Two 1.2 mm steel sheets, one in an oven's cabinet and one in its door, each carry a hinge leaf on five M4 screws at 75 mm pitch, and each needs a backing that the screws can hold in. With the door forced against its stop, the joint passes 37 N·m spread along the hinge, and each screw pulls with about 750 N. Measured from the screw line, the tighter limits of the two places are 10.8 mm on one side and 34.8 mm on the other, with 358 mm of length centred on the middle screw and 8 mm of depth; one design should fit both, 800 a year.

M4 has a pitch of 0.7 mm, so 1.2 mm sheet would hold less than two turns, and 37 N·m along 330 mm of it means about 470 MPa: it would fold. The backing therefore has to give both thread and stiffness.

A flat bar 4 mm thick gives nearly six turns of thread. Along its 354 mm length, less the five holes, it has a modulus of 891 mm³, so it could take the whole moment at 42 MPa, even without help from the sheet.

It is 40 mm wide, with the screw line 9.5 mm from one edge and 30.5 mm from the other. That offset suits both places and spreads the load over the side with more room. The five holes are symmetrical about the middle, so the bar can be turned over for either place.

S235 flat bar is sawn to length, drilled and tapped in a jig, then stitch-welded to the sheet before coating.

CAD program (CadQuery, mm):

```python
"""Hinge bar. Backs the sheet under a hinge leaf and takes its screws"""

import cadquery as cq

HINGE_SCREWS = [75 * i for i in range(-2, 3)]
BAR_W = 40
BAR_T = 4
BAR_L = 354
BAR_HOLE = 9.5

result = (
    cq.Workplane("XY")
    .center(BAR_HOLE - BAR_W / 2, 0)
    .rect(BAR_W, BAR_L)
    .extrude(BAR_T)
    .cut(
        cq.Workplane("XY")
        .pushPoints([(0, y) for y in HINGE_SCREWS])
        .circle(4 / 2)
        .extrude(BAR_T)
    )
)
```
